- Gives the palm of a hand prosthesis a soft, non-slip face where objects and table tops press.
- Datum: wrist axis, x to the fingers, y to the little finger, z up, mm. The pad's centre is (50, 6, −18), its plane rising 23° toward the fingers.
- Palm surface: a loft through oval lower halves. At x 34: y −35 to 33.5, widest at z 2.3, lowest z −25, exponent 2.4. At x 48: −37.5 to 34.5, 4.8, −19, 2.6. At x 62: −39.5 to 35.5, 7.3, −12, 3.2. At x 76: −42 to 36, 8.3, −8, 4.
- Four holes in the palm, at ±10 along and ±9 across the pad: 3.5 diameter for 1.4, then 5.3 diameter for 1.7.
- Cover at least 30 × 35.
- Load: 100 N, pressing. Workshops replace it without tools.
- Sweat, soap, food; 200 a year.

Grip, washing and replacement by hand all point to an elastic part that holds itself, so the pad is compression-moulded silicone with its own fasteners.

It measures 34 × 40 mm with 9 mm corners. At 100 N the mean pressure is about 0.08 MPa. The back copies the palm surface and the front is the same surface with each oval grown by 2 mm, which on the palm's slope makes the pad about 1.8 mm thick, so it lies close and follows the hand.

Four studs match the holes. Each has a 3.5 mm neck, 1.4 mm long, and a barb of 4.7 mm that tapers to 2.9 mm at its tip. The barb squeezes through the 3.5 mm hole and opens in the wider bore, where it catches 0.6 mm all round. At 2.8 mm long, the stud stays 0.3 mm short of the floor, so the pad can seat fully. The mould is a core shaped like the palm and a cavity closing on it; the rubber stretches enough to release the barbs.

The model, in CadQuery:

```python
"""Palm pad. Its origin is the pad's centre, x along the pad toward the fingers, z into the hand:
the brief's datum moved to (50, 6, -18) and tilted by 23 degrees."""

import math
import cadquery as cq

LEAD_IN = 0.3
HAND_ROWS = [(6, -32, 32, -26, 29, (2, 2.3, 2.3), 0), (20, -33, 32.5, -27, 29.5, (2.1, 2.3, 2.3), 0),
             (34, -35, 33.5, -25, 29.5, (2.4, 2.3, 2.4), 0), (48, -37.5, 34.5, -19, 28.5, (2.6, 2.3, 2.6), 1),
             (62, -39.5, 35.5, -12, 26.5, (3.1, 2.3, 3.2), 3.5), (76, -42, 36, -8, 24.5, (4.6, 2.4, 4), 3),
             (90, -42, 34, -7, 23.5, (5.2, 2.5, 4), 1)]
FLUTES, FLUTE_W = (-0.5, -0.03, 0.52), 0.15  # valleys between four ribs on the back of the hand, in half widths
PAD_AT, PAD_SLOPE, PAD_SIZE, PAD_T = (50, 6, -18), 23, (34, 40), 2
PAD_STUDS, STUD_D, STUD_L, STUD_NECK, STUD_BARB = (20, 18), 3.5, 2.8, 1.4, 0.6


def section(x, y0, y1, z0, z1, n, flute=0, count=24):
    """A full oval across x. n: 2 is an ellipse, 5 nearly square."""
    powers, points = n if isinstance(n, tuple) else (n, n, n), []
    for k in range(count):
        s, c = math.sin(math.tau * (k + 0.5) / count), -math.cos(math.tau * (k + 0.5) / count)
        power = powers[2] if c < 0 else powers[s > 0]
        r = (abs(s) ** power + abs(c) ** power) ** (-1 / power)
        dip = flute * sum(math.exp(-((r * s - u) / FLUTE_W) ** 2) for u in FLUTES) if c > 0 else 0
        points.append(cq.Vector(x, (y0 + y1 + (y1 - y0) * r * s) / 2, (z0 + z1 + (z1 - z0) * r * c) / 2 - dip))
    return cq.Wire.assembleEdges([cq.Edge.makeSpline(points, periodic=True, parameters=list(range(count + 1)))])


PALM = cq.Location(PAD_AT, (0, 1, 0), -PAD_SLOPE)


def hand_skin(grow=0):
    """The hand's outside, in the pad's frame."""
    skin = cq.Solid.makeLoft([section(x, y0 - grow, y1 + grow, z0 - grow, z1 + grow, n, flute, 56)
                              for x, y0, y1, z0, z1, n, flute in HAND_ROWS])
    return skin.moved(PALM.inverse)


def stud_feet(hand):
    """Where the pad's studs enter the palm, in the pad's frame."""
    feet = []
    for i in (1, -1):
        for j in (1, -1):
            x, y = i * PAD_STUDS[0] / 2, j * PAD_STUDS[1] / 2
            line = cq.Edge.makeLine(cq.Vector(x, y, 10), cq.Vector(x, y, -30))
            z = min(vertex.Z for vertex in line.intersect(hand).Vertices())
            feet.append(cq.Vector(x, y, z))
    return feet


def pad_body():
    """The pad's outside, running on into the hand."""
    return cq.Workplane("XY").box(*PAD_SIZE, 24).edges("|Z").fillet(9).intersect(hand_skin(PAD_T))


def pad_stud():
    """One barbed stud, its foot at the origin."""
    return (
        cq.Workplane("XZ")
        .polyline([
            (0, -PAD_T / 2),
            (STUD_D / 2, -PAD_T / 2),
            (STUD_D / 2, STUD_NECK),
            (STUD_D / 2 + STUD_BARB, STUD_NECK),
            (STUD_D / 2 - LEAD_IN, STUD_L),
            (0, STUD_L),
        ])
        .close()
        .revolve(360, (0, 0), (0, 1))
    )


hand = hand_skin()
stud = pad_stud()

result = pad_body().cut(hand)
for foot in stud_feet(hand):
    result = result.union(stud.translate(foot))
```
